Design the housing of a manifold-mounted spool valve, 50,000 a year. Datum: centre of the underside; x along the spool, z up.

- Ports, 11.2 mm: P (0, 16.7), A (-10.3, 1.6), B (10.3, 1.6), T (±23.8, -9.5), with square seals 12.42 x 1.68. P, A and B see 350 bar, T 210.
- Four M6 x 40 screws on 54 x 46, 10 mm into the manifold.
- Spool: 15.99 diameter at z = 41.5, stroke ±3.5. Lands at x = ±5.25 to 14.25 and ±24.5 to 32. Centred, P overlaps 1.5; A and B open 1 to T.
- Centring washers, 18.5 diameter, rest at x = ±29; their spring rooms drain to T.
- Solenoid tubes seat at x = ±46: M26 x 1.5, nose 12.5 long, O-ring 23.5 x 2 on a 23.6 neck.
- Each coil has a 3 mm pin, 2.4 proud, at radius 22, to sit below or at either side.
- Nameplate on top, 50 x 23, two 2 mm grooved pins 44 apart.

Five oil rooms must cross one bore and bend to their ports, so I cast the body in GJS-600, in sand, round a core. The ring chambers are 5.5 mm wide with 2.5 mm radii, which leaves webs between them. A bridge over the top joins both tank chambers.

Cast edges cannot time the spool. Grooves of 20 mm diameter are machined from 6.75 to 15.25 mm either side of centre, which gives the 1.5 overlap and the 1 mm drain. They take 1.5 mm off each side of the cast chamber. The tank grooves start at 18.

The bore is honed to 16 and ends at steps 29 mm out. A 2.5 mm hole drains each spring room. The O-ring gland is 26.8 across, so a 2 mm cord is squeezed to 1.6.

The flanks are recessed down to 30.5 mm, which gives access to the screws and saves iron. Seats are cut at 30. Three 3.4 mm holes in each end take the coil's pin loosely.

CAD program (build123d, mm):

```python
"""Body."""

from functools import cache
from math import radians, tan
from build123d import *

BODY_L, BODY_W, BODY_H = 92, 70, 74.5
AXIS_Z = 41.5
PARTING_Z, CAST_DRAFT = 12, 1
EDGE_R, ROOT_R, FOOT_CHAMFER = 2, 3, 1
TOP_W, TOP_BLEND, SHOULDER_DROP, SHOULDER_R = 48, 20, 2, 4
SHELF_Z, WAIST_Y = 30.5, 16.5
SCALLOP_X, SCALLOP_R = 34.5, 6
BELLY_X, BELLY_Y, BELLY_FLANK = 20.5, 24, 30
PAD_H, PAD_RIM = 0.8, 0.5
GATE_X, GATE_L, GATE_H, GATE_PROUD = 23.5, 14, 4, 0.2  # what is left of the two ingates
BOLT_X, BOLT_Y, BOLT_HOLE = 54, 46, 6.6
SEAT_D, SEAT_Z = 11, 30
PORTS = {"TA": (-23.8, -9.5), "A": (-10.3, 1.6), "P": (0, 16.7), "B": (10.3, 1.6), "TB": (23.8, -9.5)}
PORT_D, PORT_DEPTH = 11.2, {"TA": 19, "A": 14, "P": 22, "B": 14, "TB": 19}
PORT_SEAL_D, PORT_SEAL_DEPTH = 15.7, 1.35  # for square rings of size 014
BORE_D = 16
WORK_X, TANK_X, CHAMBER_W = 11, 23, 5.5
CHAMBER_X = dict(zip(PORTS, (-TANK_X, -WORK_X, 0, WORK_X, TANK_X)))
CHAMBER_D, WORK_D, CORE_R = 22, 25, 2.5  # small, well-rounded chambers spare the webs between them
LEG_W, LEG_END = 19, {"TA": (-5.5, 19), "A": (1.6, 14), "P": (14, 22), "B": (1.6, 14), "TB": (-5.5, 19)}  # y, z
BRIDGE_Z, BRIDGE_H, BRIDGE_R = 60.5, 7, 3  # the bridge joins the tank chambers
CONTROL_D, CONTROL_W, DRAIN_X = 20, CHAMBER_W + 3, 18  # grooves at A and B, and the inner edge of those at T
STEP_X = 29  # the spring washers rest here
VENT_D, VENT_R = 2.5, 10.75  # spring room to tank
CORE_THREAD, THREAD_PITCH = 26, 1.5  # M26 x 1.5, oiled and tightened to 120 N m
TAP_DEPTH = BODY_L / 2 - STEP_X - 1.5 * THREAD_PITCH
GLAND_D, GLAND_DEPTH, GLAND_LEAD = 26.8, 2.5, 0.6
LEAD_IN = 0.3
DOWEL_R = 22
DOWEL_HOLE = 3.4
DOWEL_DEPTH = 4.5
DOWEL_ANGLES = (180, 270, 360)  # the connector can be set upward or to either side
PLATE_L = 50
PLATE_W = 23
PLATE_R = 2
PLATE_Z = BODY_H + PAD_H
RIVET_PITCH = 44
RIVET_D = 2
RIVET_DEPTH = 4.5
UPRIGHT = (Align.CENTER, Align.CENTER, Align.MIN)
ENDS = [Plane((s * BODY_L / 2, 0, AXIS_Z), x_dir=(0, s, 0), z_dir=(s, 0, 0)).location for s in (-1, 1)]  # solenoids a and b
SPOOL_AXIS = Pos(0, 0, AXIS_Z) * Rot(0, 90, 0)


def lean(height, angle):
    return height * tan(radians(angle))


def rod(d, z0, z1, mode=Mode.ADD):
    with Locations((0, 0, z0)):
        Cylinder(d / 2, z1 - z0, align=UPRIGHT, mode=mode)


def bored(d, z0, z1):
    rod(d, z0, z1, Mode.SUBTRACT)


def flank_recess():
    """The room over one shelf: a scallop at each bolt, and the belly of the chambers between them."""
    out, top = BODY_W / 2 + 5, BODY_H + 1
    shelf = Plane.XY.offset(SHELF_Z)
    with BuildPart() as recess:
        with BuildSketch(shelf) as scallop:
            Polygon((BELLY_X, WAIST_Y), (SCALLOP_X, WAIST_Y), (SCALLOP_X, out), (BELLY_X - lean(out - WAIST_Y, BELLY_FLANK), out), align=None)
            fillet(scallop.vertices().group_by(Axis.Y)[0], SCALLOP_R)
        extrude(amount=top - SHELF_Z)
        draft(recess.faces().filter_by(Plane.XY, reverse=True), shelf, -CAST_DRAFT)
        mirror(about=Plane.YZ)
        with BuildSketch(Plane.YZ):
            with BuildLine():
                foot = Line((BELLY_Y + lean(AXIS_Z - SHELF_Z, CAST_DRAFT), SHELF_Z), (BELLY_Y, AXIS_Z))
                belly = TangentArc(foot @ 1, (WAIST_Y, top), tangent=foot % 1)
                Polyline(belly @ 1, (BODY_W, top), (BODY_W, SHELF_Z), foot @ 0)
            make_face()
        extrude(amount=BOLT_X / 2, both=True)
        fillet(recess.edges(Select.NEW).filter_by_position(Axis.Y, 0, BODY_W / 2).filter_by_position(Axis.Z, SHELF_Z + 1, top - 0.1), EDGE_R)
    return recess.part


@cache
def body_outside():
    half = BODY_W / 2
    with BuildPart() as block:
        with BuildSketch(Plane.YZ) as section:
            side = [(half - lean(PARTING_Z, CAST_DRAFT), 0), (half, PARTING_Z),
                    (half - lean(BODY_H - PARTING_Z, CAST_DRAFT), BODY_H - SHOULDER_DROP), (TOP_W / 2, BODY_H)]
            Polygon(*side, *[(-y, z) for y, z in side[::-1]], align=None)
            fillet(section.vertices().group_by(Axis.Y)[-2], SHOULDER_R)
            fillet(section.vertices().group_by(Axis.Y)[-1], TOP_BLEND)
        extrude(amount=BODY_L / 2, both=True)
        fillet(block.faces().filter_by(Axis.X).edges().filter_by_position(Axis.Z, 1, BODY_H + 1), EDGE_R)
        recess = flank_recess()
        with PolarLocations(0, 2):
            add(recess, mode=Mode.SUBTRACT)
        fillet([e for e in block.edges().filter_by_position(Axis.Z, SHELF_Z - 0.01, SHELF_Z + 0.01) if abs(e.center().Y) < half - 1], ROOT_R)
        fillet([e for e in block.edges().filter_by_position(Axis.Z, SHELF_Z - 0.01, SHELF_Z + 0.01) if abs(e.center().Y) > half - 1], EDGE_R)
        with BuildSketch(Plane.XY.offset(PLATE_Z)):
            RectangleRounded(PLATE_L + 2 * PAD_RIM, PLATE_W + 2 * PAD_RIM, PLATE_R + PAD_RIM)
        extrude(amount=-PAD_H, taper=-45)
    return block.part


@cache
def galleries():
    """The cored oil space: five ring chambers, a leg from each to its port, and the tank bridge."""
    with BuildPart() as room:
        with BuildSketch(Plane.XZ):
            for grow, rise, mode in ((1, BRIDGE_H, Mode.ADD), (-1, 0, Mode.SUBTRACT)):
                with Locations((0, AXIS_Z)):
                    RectangleRounded(2 * TANK_X + grow * CHAMBER_W, 2 * (BRIDGE_Z + rise - AXIS_Z), BRIDGE_R + rise, mode=mode)
            with Locations((0, AXIS_Z)):
                Rectangle(BODY_L, BODY_H, align=(Align.CENTER, Align.MAX), mode=Mode.SUBTRACT)
        extrude(amount=LEG_W / 2, both=True)
        fillet(room.faces().filter_by(Axis.Y).edges().filter_by_position(Axis.Z, AXIS_Z + 1, BODY_H), CORE_R)
        for port, x in CHAMBER_X.items():
            with BuildPart() as chamber:
                with BuildSketch(Plane.YZ.offset(x)) as outline:
                    centre, end = Vector(0, AXIS_Z), Vector(LEG_END[port])
                    with Locations(centre):
                        Circle((WORK_D if port in ("A", "B") else CHAMBER_D) / 2)
                    SlotCenterPoint((centre + end) / 2, end, LEG_W)
                    fillet(outline.edges().filter_by(GeomType.LINE).vertices().sort_by_distance(centre)[:2], ROOT_R)
                extrude(amount=CHAMBER_W / 2, both=True)
                fillet(chamber.faces().filter_by(Axis.X).edges(), CORE_R)
    return room.part


with BuildPart() as body:
    add(body_outside())
    chamfer(body.faces().sort_by(Axis.Z)[0].edges(), FOOT_CHAMFER)
    with BuildSketch(Plane.XZ.offset(BODY_W / 2 + GATE_PROUD)):
        with Locations((-GATE_X, PARTING_Z), (GATE_X, PARTING_Z)):
            SlotOverall(GATE_L, GATE_H)
    extrude(amount=-2 * GATE_PROUD)
    add(galleries(), mode=Mode.SUBTRACT)
    with Locations(SPOOL_AXIS):
        bored(BORE_D, -BODY_L / 2, BODY_L / 2)
        for x in (-WORK_X, WORK_X):
            bored(CONTROL_D, x - CONTROL_W / 2, x + CONTROL_W / 2)
    with Locations(*ENDS):
        bored(CONTROL_D, DRAIN_X - BODY_L / 2, TANK_X - BODY_L / 2)
        with Locations((0, 0, STEP_X - BODY_L / 2)):
            CounterSinkHole(BORE_D / 2, BORE_D / 2 + LEAD_IN, STEP_X - TANK_X, 60)
        bored(CORE_THREAD - THREAD_PITCH, STEP_X - BODY_L / 2, 0)
        bored(CORE_THREAD, -TAP_DEPTH, 0)
        CounterSinkHole(GLAND_D / 2, GLAND_D / 2 + GLAND_LEAD, GLAND_DEPTH, 60)
        with Locations((0, VENT_R)):
            Hole(VENT_D / 2, BODY_L / 2 - TANK_X)
        with Locations(*[Rot(0, 0, a) * Pos(DOWEL_R, 0) for a in DOWEL_ANGLES]):
            Hole(DOWEL_HOLE / 2, DOWEL_DEPTH)
    for port, place in PORTS.items():
        with Locations(Pos(*place) * Rot(180, 0, 0)):
            CounterBoreHole(PORT_D / 2, PORT_SEAL_D / 2, PORT_SEAL_DEPTH, PORT_DEPTH[port])
    with GridLocations(BOLT_X, BOLT_Y, 2, 2):
        bored(BOLT_HOLE, 0, SEAT_Z)
        bored(SEAT_D, SEAT_Z, AXIS_Z)
    with GridLocations(RIVET_PITCH, 0, 2, 1):
        bored(RIVET_D, PLATE_Z - RIVET_DEPTH, PLATE_Z)

result = body.part
```
